Pairs of these discs hold up the returning upper run of a rubber track, one disc on each side of the track's guide lugs.

- Datum: the track's middle plane. The lugs reach 17.5 mm to each side; the track's edges are at 43.5 mm.
- The track's inner face runs 39 mm above the axle's axis.
- Each disc turns on a sealed ball bearing, 28 mm outside diameter and 12 mm wide, between 22.5 and 34.5 mm from the datum.
- Outside the bearing of each pair's outer disc a washer, 22 mm across and 3 mm thick, clamps its inner ring and must not rub. On the disc next to the hull, a 17 mm shoulder of the axle takes the washer's place.
- Load: up to 225 N a disc, at about 600 rpm.
- Mud, water, and up to 70 °C in the sun.
- There is no budget for moulds. 1,600 discs a year.

Acetal suits a wet, muddy running surface: it does not rust, takes up little water and is kind to rubber. Without a mould, the disc is turned from bar.

It is 78 mm in diameter and 18 mm wide, from 19.5 to 37.5 mm off the middle plane. That leaves 2 mm beside the lugs and puts the tread right over the bearing. Its rims are chamfered 1 mm.

The bearing's seat is 27.78 mm, 0.22 mm tight. Acetal grows about 0.0001 per kelvin more than steel, so 50 K of warming uses up 0.14 mm and the grip remains at 70 °C. Creep may still loosen a press fit, so the bearing is also trapped between a 3 mm lip and a groove for a 1.2 mm circlip. The lip's 22.4 mm opening lets the washer lie flush without touching.

The part in CadQuery (millimetres):

```python
"""Roller. Z runs along the axle, away from the track's middle plane; z = 0 is the face beside the lugs, 19.5 mm off that plane."""

import cadquery as cq

lead_in = 0.5
roller_d = 78
disc_t = 18
disc_v = 19.5
seat_d = 28
race_w = 12
press_d = seat_d - 0.22  # its seat in acetal: 0.8% tight, which grips with 14 MPa when new and is not used up below 100 C
disc_out = disc_v + disc_t
washer_d = 22
washer_t = 3
washer_play = 0.2
race_out = disc_out - washer_t
race_in = race_out - race_w
disc_clip = dict(d=29.4, t=1.2, groove=1.3, rim=2.7)  # DIN 472 for a 28 mm bore


def turned(*points):
    """The half section (radius, z) of a round piece."""
    return cq.Workplane("XZ").polyline(points).close()


diameter = roller_d

r, seat, lip, groove = diameter / 2, press_d / 2, washer_d / 2 + washer_play, disc_clip["d"] / 2
near, far = race_in - disc_v, race_out - disc_v
disc = turned(
    (seat + lead_in, 0), (r - 1, 0), (r, 1), (r, disc_t - 1), (r - 1, disc_t), (lip, disc_t), (lip, far), (seat, far), (seat, near), (groove, near),
    (groove, near - disc_clip["groove"]), (seat, near - disc_clip["groove"]), (seat, lead_in),
).revolve(360, (0, 0, 0), (0, 1, 0))

result = disc
```
